Under a display figure's white thigh panels sits a dark body round a 25 mm steel tube. This is its lower half, left leg. The tube carries the weight.

Datum: tube axis and lower end. Angles run from the front, outward positive.

- White skin, inward / outward / front / back: 70 / 60 / 71 / 59 mm at height 0; 72 / 66 / 75 / 62 at 72; 73 / 71 / 77 / 67 at 152. Stay 4.5 mm under it.
- The upper half is glued on at height 142 and must line up.
- A 5 mm spring pin, 5.6 before fitting, is driven through the tube from the front at height 30.
- M4 threads for panels, faces 3.9 mm under the skin: heights 7 and 86 at -35 and 68 degrees; 78 at -150 and 155; 126 at -140 and 135.
- With the knee fully bent, the calf reaches points 31 mm behind and 6 up, and 83 behind and 33 up.
- Three a year.

Only panels and hands load this body, so it can be a thin hollow print: tough black resin with 2.2 mm walls. The colour needs no paint.

A sleeve bored 25.3 mm takes the tube with room for glue. Two ribs tie it to the side walls. An 11 mm guide with a 6.2 mm bore crosses from front to back at height 30, so the unfitted 5.6 mm pin and its punch pass without touching the walls.

The lower back is scooped away on a rising curve, which clears the bent calf by about 10 mm. Eight bosses hold bonded brass inserts. Each hole is 5.1 mm and ends on a ledge, which sets the insert's depth while it is bonded.

On the top face stand two 7 mm pegs, 90 mm apart. They set the upper half's position and angle, and their bosses sit on the ribs.

The model, in build123d:

```python
"""Thigh lower core left. z counts from the floor: the brief's height 0 is z = 558. The front is -y, outward is +x."""

import math
from collections import namedtuple
from functools import cache
from itertools import pairwise
from build123d import *

KNEE_Z, HIP_Z = 495, 879
LEFT = 1
SHELL = 3
CORE_GAP = 1.5
CORE_WALL = 2.2
CORE = SHELL + CORE_GAP  # depths under the white skin
ROOM = CORE + CORE_WALL
PAD_DEEP = 3.9
BOSS_D, BOSS_L, INSERT_D, INSERT_L, INSERT_LEDGE_D, MELT_ROOM = 11, 8, 5, 6, 4.2, 1.5
LEAD_IN = 0.5
PRINT_PLAY = 0.3
FAR = 400
LIMB_GAP = 63  # from the knee or hip axis to the end of the limb
CROSS_PIN_IN = 30
CROSS_PIN_WAY = 6.2  # passes the ISO 8752 pin as bought, 5.6 across
TUBE_D = 25
WEB = 4
THIGH_BOTTOM = KNEE_Z + LIMB_GAP
THIGH_TOP = HIP_Z - LIMB_GAP
FOOT = ((2, -49, 49, -178, 62, -110, 3.0, 2.5), (28, -48, 48, -177, 64, -108, 3.0, 2.5), (44, -47, 47, -171, 64, -100, 3.0, 2.5),
        (54, -44, 44, -150, 63, -75, 2.8, 2.6), (64, -43, 43, -118, 62, -45, 2.6, 2.6), (77, -41, 41, -86, 60, -22, 2.4, 2.5),
        (98, -37, 37, -60, 50, -12, 2.3, 2.3), (112, -35, 35, -54, 37, -10, 2.2, 2.2), (130, -35, 35, -54, 33, -10, 2.2, 2.2))
SHIN = ((108, -35, 35, -54, 32, -10, 2.2, 2.2), (195, -38, 38, -55, 46, -10, 2.2, 2.6), (265, -44, 44, -57, 63, -7, 2.2, 2.8),
        (330, -49, 49, -60, 72, -6, 2.2, 2.8), (378, -50, 50, -61, 65, -7, 2.2, 2.6), (440, -47, 47, -59, 39, -10, 2.2, 2.1))
THIGH = ((544, -70, 59, -70, 58, -4, 2.2, 2.3), (630, -72, 66, -75, 62, -3, 2.2, 2.4), (710, -73, 71, -77, 67, -2, 2.3, 2.5),
         (790, -75, 76, -80, 74, 0, 2.3, 2.5), (862, -77, 80, -81, 80, 2, 2.2, 2.3))
SHIN_SEAM_Z = 274
KNEE_SCOOP = ((12, 540), [(24, 572), (45, 594), (95, 612)], (95, 540))  # room for the calf
TORSO = ((1000, -146, 146, -119, 106, 10, 2.3, 3.4), (1030, -156, 156, -128, 111, 10, 2.3, 3.6), (1065, -159, 159, -130, 112, 10, 2.3, 3.6),
         (1140, -154, 154, -132, 111, 14, 2.3, 3.7), (1240, -153, 153, -132, 112, 14, 2.3, 3.7), (1310, -158, 158, -133, 113, 10, 2.7, 3.4),
         (1385, -162, 162, -132, 113, 8, 2.8, 3.0), (1425, -166, 166, -125, 112, 10, 2.6, 2.7), (1462, -186, 186, -113, 108, 15, 2.15, 2.3),
         (1497, -208, 208, -96, 101, 18, 2.05, 2.1), (1526, -206, 206, -77, 89, 20, 2.0, 2.0), (1547, -184, 184, -66, 80, 25, 1.95, 2.1),
         (1564, -140, 140, -57, 72, 26, 1.8, 2.1), (1574, -88, 88, -53, 67, 20, 1.8, 2.1), (1587, -63, 63, -51, 63, 14, 1.9, 2.1),
         (1608, -53, 53, -53, 57, 6, 2.0, 2.0))
GLUE_GAP = 0.1
HEAD = ((1594, -55, 55, -56, 60, 4, 2.0, 2.2), (1606, -55, 55, -66, 60, 4, 1.8, 2.2), (1614, -55, 55, -98, 60, 2, 1.6, 2.2),
        (1628, -55, 55, -110, 60, -6, 1.7, 2.2), (1650, -57, 57, -116, 59, -20, 2.1, 2.3), (1688, -62, 62, -119, 60, -32, 2.7, 2.4),
        (1728, -64, 64, -118, 60, -38, 2.9, 2.3), (1765, -62, 62, -119, 55, -40, 2.7, 2.0), (1796, -57, 57, -115, 46, -38, 2.4, 2.0),
        (1820, -49, 49, -100, 35, -33, 2.2, 2.1), (1836, -35, 35, -76, 17, -30, 2.0, 2.0), (1845, -20, 20, -55, -4, -30, 2.0, 2.0),
        (1848, -5, 5, -36, -24, -30, 2.0, 2.0))
UPPER_ARM = ((-240, -35, 35, -38, 38, 0, 2.1, 2.1), (-150, -36, 36, -39, 39, 0, 2.1, 2.1), (-60, -36, 36, -39, 39, 0, 2.1, 2.1),
             (36, -34, 34, -37, 37, 0, 2.1, 2.1))
FOREARM = ((-248, -22, 22, -23, 23, 0, 2.0, 2.0), (-200, -25, 25, -27, 27, 0, 2.0, 2.0), (-130, -32, 32, -35, 34, 0, 2.0, 2.0),
           (-65, -35, 35, -39, 35, 0, 2.0, 2.0), (4, -33, 33, -35, 33, 0, 2.0, 2.0))
PALM = ((-98, -10, 9, -35, 35, 0, 6.0, 6.0), (-78, -11, 10, -37, 37, 0, 5.0, 5.0), (-52, -15, 13, -38, 36, 0, 3.0, 3.0),
        (-30, -16, 15, -31, 29, 0, 2.4, 2.4), (-10, -16, 16, -19, 19, 0, 2.0, 2.0))
CORE_SEAM = {"Foot": Plane.XZ.offset(60), "Shin": Plane.XY.offset(SHIN_SEAM_Z), "Thigh": Plane.XY.offset(700), "Head": Plane.XY.offset(1729),
             "Arm": Plane.XY.offset(-108), "Forearm": Plane.XY.offset(-100)}
SEAM_SPIGOT_D, SEAM_SPIGOT_L = {"Arm": 54, "Forearm": 50}, 10  # no tube runs through these two
SEAM_PEGS = {"Foot": ((-36.5, 22), (36.5, 22)), "Shin": ((-26, 0), (26, 0)), "Thigh": ((-45, 0), (45, 0)), "Head": ((0, -107), (0, 49)),
             **{name: ((0, -d / 2),) for name, d in SEAM_SPIGOT_D.items()}}
PEG_D, PEG_L, PEG_BOSS_D, PEG_BOSS_L = 7, 5, 11, 7
PEG_FLOAT = 0.6  # of two pegs, one locates in a round socket and one clocks in a slot, this much longer each way for shrinkage


def around(angle, *heights):
    return [((0, 0, z), (math.sin(math.radians(angle)), -math.cos(math.radians(angle)), 0)) for z in heights]


def in_front(*places):
    return [((x, 0, z), (0, -1, 0)) for x, z in places]


def behind(*places):
    return [((x, 0, z), (0, 1, 0)) for x, z in places]


def at_side(*places, side=LEFT):
    return [((0, y, z), (side, 0, 0)) for y, z in places]


def on_top(*places):
    return [((x, y, 0), (0, 0, 1)) for x, y in places]


def both(rays):
    return rays + [((-x, y, z), (-u, v, w)) for (x, y, z), (u, v, w) in rays]


Panel = namedtuple("Panel", "form way screws")  # way: where it comes from
PANELS = {
    "Foot cover": Panel(FOOT, (0, 0, 1), both(at_side((10, 34), (-96, 29)))),
    "Shin upper shell": Panel(SHIN, (0, -1, 0.6), both(around(32, 318))),
    "Shin lower shell": Panel(SHIN, (0, -1, 0), both(around(22, 258))),
    "Thigh band": Panel(THIGH, (0, 0, -1), around(135, 684) + around(-140, 684)),
    "Thigh front shell": Panel(THIGH, (0.37, -0.93, 0), around(-61, 809, 720) + around(103, 809, 720)),
    "Thigh rear shell": Panel(THIGH, (-0.37, 0.93, 0), around(140, 805, 726) + around(-130, 805, 726)),
    "Thigh inner shell": Panel(THIGH, (-1, 0.2, 0), around(-35, 644, 565) + around(-150, 636)),
    "Thigh outer shell": Panel(THIGH, (0.86, 0.5, 0), around(68, 644, 565) + around(155, 636)),
    "Abdomen panel": Panel(TORSO, (0, -1, 0), both(in_front((32, 1258), (53, 1143), (54, 1043)))),
    "Lumbar panel": Panel(TORSO, (0, 1, 0), both(behind((48, 1294), (48, 1046)))),
    "Abdomen side panel": Panel(TORSO, (0.6, -0.8, 0), in_front((57, 1279), (77, 1029)) + at_side((-38, 1220), (-40, 1066))),
    "Flank lower panel": Panel(TORSO, (0.7, 0.7, 0), at_side((8, 1085), (62, 1072), (62, 1086)) + behind((75, 1178))),
    "Flank upper panel": Panel(TORSO, (0.7, 0.7, 0), at_side((58, 1286)) + behind((75, 1202))),
    "Chest lower panel": Panel(TORSO, (0.7, -0.7, 0), in_front((14, 1376), (14, 1321)) + at_side((4, 1356), (-34, 1248))),
    "Chest upper panel": Panel(TORSO, (0.6, -0.8, 0.1), in_front((15, 1397), (18, 1494), (141, 1497)) + at_side((-16, 1395))),
    "Collar panel": Panel(TORSO, (0, -0.6, 0.8), in_front((14, 1528), (139, 1526)) + on_top((127, 4))),
    "Back lower panel": Panel(TORSO, (0.3, 0.95, 0), behind((16, 1348), (128, 1348))),
    "Back upper panel": Panel(TORSO, (0.3, 0.8, 0.5), behind((72, 1397), (16, 1520), (134, 1510))),
    "Shoulder cap": Panel(TORSO, (0.5, 0, 0.85), at_side((-39, 1470), (75, 1480)) + on_top((184, 8), (162, 26))),
    "Face mask": Panel(HEAD, (0, -1, 0), both(at_side((-76, 1716)))),
    "Crown panel": Panel(HEAD, (0, 0, 1), both(on_top((16, 8)))),
    "Skull panel": Panel(HEAD, (1, 0.1, 0), at_side((-57, 1778), (3, 1671)) + behind((16, 1760))),
    "Jaw panel": Panel(HEAD, (1, 0, 0), at_side((-54, 1648), (-20, 1698), (-57, 1710))),
    "Arm front shell": Panel(UPPER_ARM, (-0.41, -0.91, 0), around(-20, -90, -161) + around(-90, -130)),
    "Arm rear shell": Panel(UPPER_ARM, (0.41, 0.91, 0), around(78, -148) + around(104, -156) + around(190, -84, -155)),
    "Forearm outer shell": Panel(FOREARM, (0.5, 0.87, 0), around(85, -35, -188) + around(222, -125)),
    "Forearm inner shell": Panel(FOREARM, (-0.5, -0.87, 0), around(-12, -53) + around(0, -194)),
}


def eased(rows, step):
    """Rows at even steps along the surface, on curves that pass through the given rows without overshoot."""
    spans = [math.hypot(b[0] - a[0], max(abs(v - u) for u, v in zip(a[1:5], b[1:5]))) for a, b in pairwise(rows)]
    rates = [[(v - u) / h for u, v in zip(a, b)] for (a, b), h in zip(pairwise(rows), spans)]
    slopes = [rates[0], *([2 * p * q / (p + q) if p * q > 0 else 0 for p, q in zip(a, b)] for a, b in pairwise(rates)), rates[-1]]
    count, out = max(round(sum(spans) / step), 12), []
    for i in range(count + 1):
        s, k = i * sum(spans) / count, 0
        while k < len(spans) - 1 and s > spans[k]:
            s, k = s - spans[k], k + 1
        t, h = s / spans[k], spans[k]
        out.append([(1 + 2 * t) * (1 - t) ** 2 * a + t * (1 - t) ** 2 * h * p + t * t * (3 - 2 * t) * b + t * t * (t - 1) * h * q
                    for a, b, p, q in zip(rows[k], rows[k + 1], slopes[k], slopes[k + 1])])
    for _ in range(2):
        out = [out[0], *([(p + 2 * q + r) / 4 for p, q, r in zip(*three)] for three in zip(out, out[1:], out[2:])), out[-1]]
    return out


def ring(row, angles):
    """Points round one row; angles count from the front toward +x."""
    z, x0, x1, front, back, widest, n_front, n_back = row
    points = []
    for angle in angles:
        s, c = math.sin(math.radians(angle)), math.cos(math.radians(angle))
        depth, n = (widest - front, n_front) if c > 0 else (back - widest, n_back)
        size = (abs(s) ** n + abs(c) ** n) ** (-1 / n)
        points.append(Vector((x0 + x1) / 2 + (x1 - x0) / 2 * s * size, widest - depth * c * size, z))
    return points


def lofted(rings, within=0.04):
    wall = Face.make_surface_from_array_of_points([[*points, points[0]] for points in rings], tol=within, min_deg=3, max_deg=3)
    return Solid(Shell([wall, *(Face(Wire([rim])) for rim in wall.edges() if rim.is_closed)]))


@cache
def form(rows, inset=0):
    """The smooth solid through the rows, or the one that lies inset under its skin."""
    step, count = {TORSO: (10, 48), HEAD: (7, 36), FOOT: (6, 40), PALM: (7, 40)}.get(rows, (20, 24))
    rings = [ring(row, [180 + 360 * k / count for k in range(count)]) for row in eased(rows, step)]
    moved = []
    for i, points in enumerate(rings):
        below, above = rings[max(i - 1, 0)], rings[min(i + 1, len(rings) - 1)]
        moved.append([p - (points[(k + 1) % count] - points[k - 1]).cross(above[k] - below[k]).normalized() * inset for k, p in enumerate(points)])
    for end in (0, -1):
        level = sum(p.Z for p in moved[end]) / count
        moved[end] = [Vector(p.X, p.Y, level) for p in moved[end]]
    return lofted(moved)


def outline(points, corner=0):
    edges, last = [], points[0]
    for item in (*points[1:], points[0]):
        if isinstance(item, list):
            edges.append(Edge.make_spline([Vector(p) for p in (last, *item)]))
        elif item != last:
            edges.append(Edge.make_line(last, item))
        last = item[-1] if isinstance(item, list) else item
    shape = Face(Wire(edges))
    return shape.fillet_2d(corner, shape.vertices()) if corner else shape


def seen_from(angle, points, start=0, corner=0):
    """All that lies within an outline as seen from that angle (0: x and z from the front; 90: y and z from the left), from start outward."""
    s, c = math.sin(math.radians(angle)), math.cos(math.radians(angle))
    view = Plane((0, 0, 0), x_dir=(c, s, 0), z_dir=(s, -c, 0)).offset(start)
    return Solid.extrude(view * outline(points, corner), view.z_dir * (FAR - start))


def block(x=(-FAR, FAR), y=(-FAR, FAR), z=(-FAR, 5 * FAR)):
    return Solid.make_box(x[1] - x[0], y[1] - y[0], z[1] - z[0], Plane((x[0], y[0], z[0])))


def rod(plane, d, start, end):
    return Solid.make_cylinder(d / 2, end - start, plane.offset(start))


def turned(points):
    """A solid of revolution about z from (radius, z) points."""
    return Solid.revolve(Face(Wire.make_polygon([(r, 0, z) for r, z in points])), 360, Axis.Z)


def other_hand(spot):
    return Plane((-spot.origin.X, spot.origin.Y, spot.origin.Z), z_dir=(-spot.z_dir.X, spot.z_dir.Y, spot.z_dir.Z))


def on_skin(rows, rays):
    """A plane where each ray leaves a form, its z pointing outward."""
    wall, found = form(rows).faces().filter_by(GeomType.BSPLINE)[0], []
    for origin, way in rays:
        point, normal = max(wall.find_intersection_points(Axis(origin, way)), key=lambda hit: hit[0].dot(Vector(way)))
        found.append(Plane(point, z_dir=normal * math.copysign(1, normal.dot(Vector(way)))))
    return found


@cache
def spots(panel):
    return on_skin(PANELS[panel].form, PANELS[panel].screws)


def spots_of(*panels, side=LEFT):
    return [spot if side == LEFT else other_hand(spot) for panel in panels for spot in spots(panel)]


def keep(*regions):
    for region in regions:
        add(region, mode=Mode.INTERSECT)


def remove(*tools):
    add([lump for tool in tools for lump in tool.solids()], mode=Mode.SUBTRACT)


def insert_bosses(places, glue_gap=0):
    """A hole with a lead-in for each insert: with a ledge where it is bonded, and blind where it is melted in."""
    r, floor = (INSERT_D + glue_gap) / 2, -PAD_DEEP - INSERT_L - (0 if glue_gap else MELT_ROOM)
    end = floor + INSERT_L - BOSS_L
    below = ((0, end), (INSERT_LEDGE_D / 2, end), (INSERT_LEDGE_D / 2, floor)) if glue_gap else ((0, floor),)
    hole = turned((*below, (r, floor), (r, -PAD_DEEP - PRINT_PLAY), (r + 2 * PRINT_PLAY, PRINT_PLAY - PAD_DEEP), (r + 2 * PRINT_PLAY, 0), (0, 0)))
    add([rod(spot, BOSS_D, end, -PAD_DEEP) for spot in places])
    remove(*(spot * hole for spot in places))


def pegs(seam, places, long=PEG_L):
    """Pegs that stand on a seam and locate what is glued onto it."""
    r = PEG_D / 2
    add([seam.location * Pos(at) * turned(((0, 0), (r, 0), (r, long - LEAD_IN), (r - LEAD_IN, long), (0, long))) for at in places])


def peg_rods(seam, places, d, start, end):
    return [seam.location * Pos(at) * rod(Plane.XY, d, start, end) for at in places]


def peg_slot(seam, places, wide, high):
    """An oblong round the first of two pegs, along the line between them."""
    way = Vector(places[1]) - Vector(places[0])
    with BuildPart(mode=Mode.PRIVATE) as slot:
        with BuildSketch(seam):
            with Locations(places[0]):
                SlotCenterToCenter(2 * PEG_FLOAT, wide, rotation=math.degrees(math.atan2(way.Y, way.X)))
        extrude(amount=high)
    return slot.part


def core_section(name, whole, which):
    """What lies on one side of a core's seam; the pegs, and a spigot if it has one, stand on the lower section."""
    seam, places = CORE_SEAM[name], SEAM_PEGS[name]
    with BuildPart() as piece:
        add(whole)
        if name not in SEAM_SPIGOT_D:
            add(peg_rods(seam, places, PEG_BOSS_D, -PEG_BOSS_L, PEG_BOSS_L))
        split(bisect_by=seam, keep=which)
        if name in SEAM_SPIGOT_D and which == Keep.TOP:
            remove(rod(seam, SEAM_SPIGOT_D[name] + 2 * GLUE_GAP, 0, SEAM_SPIGOT_L + GLUE_GAP))
        elif name in SEAM_SPIGOT_D:
            add(whole & rod(seam, SEAM_SPIGOT_D[name], 0, SEAM_SPIGOT_L))
        socket_d, socket_l = PEG_D + 2 * GLUE_GAP, PEG_L + LEAD_IN
        if which == Keep.TOP and len(places) == 2:
            add(peg_slot(seam, places, PEG_BOSS_D, PEG_BOSS_L))
            remove(peg_slot(seam, places, socket_d, socket_l), *peg_rods(seam, places[1:], socket_d, 0, socket_l))
        elif which == Keep.TOP:
            remove(*peg_rods(seam, places, socket_d, 0, socket_l))
        else:
            pegs(seam, places)
    return piece.part


def limb_core(rows, low, high, pins, *bosses):
    """A hollow limb on its tube: wall, top web, a sleeve between two ribs, and a guide from wall to wall for each cross pin and its punch."""
    sleeve_d = TUBE_D + PRINT_PLAY + 2 * CORE_WALL
    across = [Plane((0, 0, z), z_dir=(0, -1, 0)) for z in pins]
    add(form(rows, CORE))
    keep(block(z=(low, high)))
    room = form(rows, ROOM) - block(z=(high - WEB, high + FAR))
    for kept in (rod(Plane.XY, sleeve_d, 0, high), block(y=(-CORE_WALL / 2, CORE_WALL / 2)),
                 *(rod(way, BOSS_D, -FAR, FAR) for way in across), *bosses):
        room = Compound(room.solids()) - kept
    remove(room)
    remove(rod(Plane.XY, TUBE_D + PRINT_PLAY, 0, high))
    for way in across:
        remove(rod(way, CROSS_PIN_WAY, -FAR, FAR))


THIGH_PANELS = ("Thigh band", "Thigh front shell", "Thigh rear shell", "Thigh inner shell", "Thigh outer shell")


@cache
def thigh_core():
    with BuildPart() as core:
        limb_core(THIGH, THIGH_BOTTOM, THIGH_TOP, [THIGH_BOTTOM + CROSS_PIN_IN, THIGH_TOP - CROSS_PIN_IN])
        remove(seen_from(90, KNEE_SCOOP, -FAR))
        insert_bosses(spots_of(*THIGH_PANELS), GLUE_GAP)
    return core.part


@cache
def make_thigh_lower_core_left():
    return core_section("Thigh", thigh_core(), Keep.BOTTOM)


result = make_thigh_lower_core_left()
```
